Cables rise through the middle of a robot's turning joint, and this part stands still between them and the joint's grease. Heights are from the underside of the base's deck. The deck has a 100 mm bore, with a recess for a 3 mm O-ring, 104.8 mm across and 3.4 mm deep, in its underside. Gears with a 104 mm bore turn round the part above the deck at up to 1,200 rpm. A 100 mm lip seal in the turret runs on it from 204 to 216 mm up, at 20 rpm, and the turret ends at 220 mm. A plastic liner 92.1 mm across is pressed inside for the cables. Below the deck there is room 230 mm across. The part goes in from below; 1,000 a year.

Two seals and a press fit set the diameters, so this is a turned part, made from thick C45 tube. The outside is 99.84 mm, which slides up through the deck's bore and leaves 2 mm all round inside the turning gears. The bore is 92 mm and grips the liner, leaving a wall of just under 4 mm.

A flange at the bottom, 138 mm across and 6 mm thick, bears on the deck's underside with four M6 screws on a 122 mm circle. It also closes the O-ring's recess, so the deck needs no separate groove. The O-ring is squeezed from 3 to about 2.5 mm.

The tube rises 220 mm above the flange, flush with the turret and past the lip seal. The outside is ground where the seals sit, because turning marks would wear the lip and pump grease past it. Under the lip seal it is induction-hardened to at least 45 HRC before grinding, because the lip would wear a groove in soft C45. Both ends of the bore are chamfered.

CAD program (build123d, mm):

```python
"""Cable tube. z = 0 is the underside of the base; the underside of its deck, from which the brief measures, is at z = 190."""

import functools
import math
from collections import namedtuple
from dataclasses import dataclass, replace
from build123d import *

def on_z(x=0, y=0, z=0, way=1):
    return Plane((x, y, z), x_dir=(1, 0, 0), z_dir=(0, 0, way))


def within(*places):
    """The last plane or location, seen from the frame that holds the first."""
    return Plane(functools.reduce(lambda a, b: a * b, [p.location if isinstance(p, Plane) else p for p in places]))


def spot(place, x=0, y=0, z=0):
    return within(place, Pos(x, y, z)).origin


def polar(r, angle, x=0, y=0):
    return x + r * math.cos(math.radians(angle)), y + r * math.sin(math.radians(angle))


def ring(d, count, first=0):
    return [polar(d / 2, first + 360 * k / count) for k in range(count)]


def clusters(d, middles, count, step):
    return [polar(d / 2, middle + step * (k - (count - 1) / 2)) for middle in middles for k in range(count)]


PITCH = {3: 0.5, 4: 0.7, 5: 0.8, 6: 1, 8: 1.25, 10: 1.5, 12: 1.75, 16: 2, 20: 2.5, 24: 3}
CLEARANCE = {3: 3.4, 4: 4.5, 5: 5.5, 6: 6.6, 8: 9, 10: 11, 12: 13.5, 16: 17.5, 20: 22}
HEAD = {3: (5.5, 2.5), 4: (7, 3), 5: (8.5, 4), 6: (10, 5), 8: (13, 6), 10: (16, 8), 12: (18, 10), 16: (24, 14), 20: (30, 17)}  # ISO 4762: head, key
Drilling = namedtuple("Drilling", "at way d depth tap thread kind pitch", defaults=(0, 0, "drill", 0))  # kind: drill, through, flat (a counterbore), ream, or pin (reamed blind)


def drilled(plane, spots, d, depth, kind="drill"):
    return [Drilling(spot(plane, *s), -plane.z_dir, d, depth, kind=kind) for s in spots]


def tapped(plane, spots, m, thread, through=False, fine=0):
    pitch = fine or PITCH[m]
    return [Drilling(spot(plane, *s), -plane.z_dir, m - pitch, thread + (0 if through else 2 * pitch), m, thread, "through" if through else "drill", pitch) for s in spots]


@dataclass
class Screws:
    """A set of socket screws. Their heads bear on the plane; grip is the way from there to the tapped face."""
    plane: Plane
    spots: list
    m: int
    length: int
    grip: float

    def on(self, *places):
        return replace(self, plane=within(*places, self.plane))

    def places(self, *frames):
        return [within(*frames, self.plane, Pos(*s)).location for s in self.spots]

    def clear(self, depth=None, start=0):
        return drilled(self.plane.offset(-start), self.spots, CLEARANCE[self.m], depth or self.grip, "through")

    def sunk(self, depth):
        return drilled(self.plane.offset(depth), self.spots, HEAD[self.m][0] + 1, depth, "flat")

    def tapped(self, through=0):
        return tapped(self.plane.offset(-self.grip), self.spots, self.m, through or self.length - self.grip + 2 * PITCH[self.m], bool(through))


SPIGOT_PLAY = 0.16
Reducer = namedtuple("Reducer", "height carrier spigot bore gear front flange flange_from flange_to back ratio kg carrier_screws case_screws")
REDUCER = {
    "J1": Reducer(112, 310, 150, 104, 150, 436, 436, 20, 87, 356, 59, 76, Screws(on_z(z=-28, way=-1), ring(260, 12), 16, 55, 28), Screws(on_z(z=47, way=-1), ring(400, 18, 13), 12, 60, 40)),
    "J2": Reducer(110, 250, 100, 0, 66, 284, 336, 15, 37, 284, 219, 52, Screws(on_z(z=-40, way=-1), clusters(218, (90, 210, 330), 8, 12), 12, 60, 40), Screws(on_z(z=15, way=-1), ring(310, 20, 9), 12, 45, 22)),
    "J3": Reducer(100, 216, 100, 0, 66, 250, 300, 20, 40, 250, 211, 38, Screws(on_z(z=-40, way=-1), clusters(185, (90, 210, 330), 6, 15), 12, 60, 40), Screws(on_z(z=20, way=-1), ring(275, 16, 11.25), 12, 45, 20)),
    "J4": Reducer(75, 166, 100, 34, 70, 186, 222, 37, 57, 180, 61, 14, Screws(on_z(z=-11, way=-1), clusters(146, (90, 270), 7, 18), 10, 30, 11), Screws(on_z(z=37, way=-1), ring(204, 16, 11.25), 8, 35, 20)),
    "J5": Reducer(70, 172, 110, 0, 54, 186, 227, 46, 58, 186, 53, 13, Screws(on_z(z=-20, way=-1), clusters(154, (-100, 0, 100), 4, 14), 10, 35, 20), Screws(on_z(z=66), ring(206, 12, 15), 8, 35, 20)),
    "J6": Reducer(58, 124, 60, 0, 40, 150, 184, 38, 50, 140, 79, 7, Screws(on_z(z=-6, way=-1), ring(96, 12, 15), 8, 20, 6), Screws(on_z(z=38, way=-1), ring(167, 12, 15), 8, 25, 12)),
}
J1_FACE = 218
J1_SEAL = (100, 120, 12)
DECK_Z = J1_FACE - REDUCER["J1"].carrier_screws.grip
TUBE_D, TUBE_TOP = J1_SEAL[0], 410
TUBE_SCREWS = Screws(on_z(z=DECK_Z - 6, way=-1), ring(122, 4, 45), 6, 16, 6)
CABLE_TUBE = [(46, DECK_Z - 6, -2), (69, DECK_Z - 6, -0.5), (69, DECK_Z), (TUBE_D / 2 - SPIGOT_PLAY / 2, DECK_Z), (TUBE_D / 2 - SPIGOT_PLAY / 2, TUBE_TOP, -1), (46, TUBE_TOP, -1.5)]


def chamfered(corners):
    """The corners as (x, y, radius), counter-clockwise, each chamfer as its two ends."""
    out = []
    for k, (x, y, *size) in enumerate(corners):
        if size and size[0] < 0:
            for other in (corners[k - 1], corners[(k + 1) % len(corners)]):
                share = -size[0] / math.dist((x, y), other[:2])
                out.append((x + (other[0] - x) * share, y + (other[1] - y) * share, 0))
        else:
            out.append((x, y, size[0] if size else 0))
    return out if sum(a[0] * b[1] - a[1] * b[0] for a, b in zip(out, out[1:] + out[:1])) > 0 else out[::-1]


def outline(corners):
    """The sketch of a list of corners, or of a diameter."""
    with BuildSketch() as sketch:
        if isinstance(corners, list):
            corners = chamfered(corners)
            Polygon(*[c[:2] for c in corners], align=None)
            for x, y, radius in corners:
                if radius:
                    fillet(sketch.vertices().sort_by_distance((x, y, 0))[0], radius)
        else:
            Circle(corners / 2)
    return sketch.face()


def turned(profile, plane=Plane.XY, mode=Mode.ADD):
    """A profile of (radius, height) revolved about the plane's normal."""
    revolve(within(plane, Plane.XZ) * outline(profile), Axis(plane.origin, plane.z_dir), mode=mode)


def drill(holes):
    for tools in ([Solid.make_cylinder(h.d / 2, h.depth, Plane(h.at, z_dir=h.way)) for h in holes if h.kind != "flat" and h.depth > h.thread],
                  [Solid.make_cylinder(h.d / 2, h.depth, Plane(h.at, z_dir=h.way)) for h in holes if h.kind == "flat"],
                  [Solid.make_cylinder(h.tap / 2, h.thread, Plane(h.at, z_dir=h.way)) for h in holes if h.tap]):
        if tools:
            add(tools, mode=Mode.SUBTRACT)


profile = CABLE_TUBE
holes = TUBE_SCREWS.clear()

with BuildPart() as piece:
    turned(profile)
    drill(holes)

result = piece.part
```
